When a drone loses its signal, a small lever lets go of the parachute hatch, and this part carries that lever on a fuselage frame. The datum is the lever's pivot, seen from behind, with left and up positive for a drone pointing away from the viewer. The lever is 2 mm thick and runs 10.25 mm behind the frame's rear face, on an M4 shoulder screw at the pivot and a second one 50 mm to the left that limits its swing; both screws have a 2.5 mm shoulder and 6 mm of thread. The hatch pulls up with 170 N 10 mm right of the pivot, through an upright 2 mm tongue that reaches to 5.4 mm behind the frame, and a bolt pushes up with 14 N 120 mm to the left. The frame is 1.5 mm aluminium with 5.5 mm holes at (14, -7) and (32, -16) mm, for M5 × 10 screws. It vibrates with the engine. Build 2,000 a year.

Both upward forces meet at the pivot, so the block sees 184 N. That is little, and the thin frame is the real problem: 1.5 mm of sheet can't hold an M4 thread or keep a screw square. The block supplies the thread length.

I cut it from 10 mm plate in 6061-T6. The thickness sets the lever's distance from the frame, and the 2.5 mm shoulders leave the 2 mm lever 0.25 mm on each face, so it swings freely. It gives the M4 screws their full 6 mm of thread, and leaves room for the M5 screws that come through the frame from the front: 8.5 mm of their 10 mm enters the block. A 12 mm screw would stand out by 0.5 mm and jam the lever, so it mustn't be used.

The outline is a plain 64 × 34 mm rectangle with 4 mm corners, reaching from 7 mm right of the pivot, 2 mm short of the tongue, to 57 mm left. The two M5 holes sit below the line of the lever screws, because the upward pull acts 11 mm behind the frame and tips the block's lower edge off the sheet. All holes are drilled straight through from one face and tapped, in one clamping. The engine's vibration could work the screws loose, so all four are set with thread locker.

CAD program (FreeCAD, mm):

```python
"""Latch block. From the lever's pivot, x runs to the drone's left and y up; z runs forward, from the lever's side at 0 to the frame at 10."""

import FreeCAD as App
import Part
from FreeCAD import Vector

GUIDE_R = 50
BLOCK_THICK = 10

LATCH_BLOCK_HOLES, LEVER_SCREWS = [(v, -v / 2) for v in (14, 32)], [(0, 0), (GUIDE_R, 0)]

wide, high = GUIDE_R + 14, 34
body = Part.makeBox(wide, high, BLOCK_THICK, Vector(GUIDE_R / 2 - wide / 2, -8 - high / 2, 0))
upright = [e for e in body.Edges if abs(e.CenterOfMass.z - BLOCK_THICK / 2) < 1e-6]
body = body.makeFillet(4, upright)

for d, points in ((4, LEVER_SCREWS), (5, LATCH_BLOCK_HOLES)):
    for x, y in points:
        body = body.cut(Part.makeCylinder(d / 2, BLOCK_THICK + 2, Vector(x, y, -1)))

result = body
Part.show(result)
```
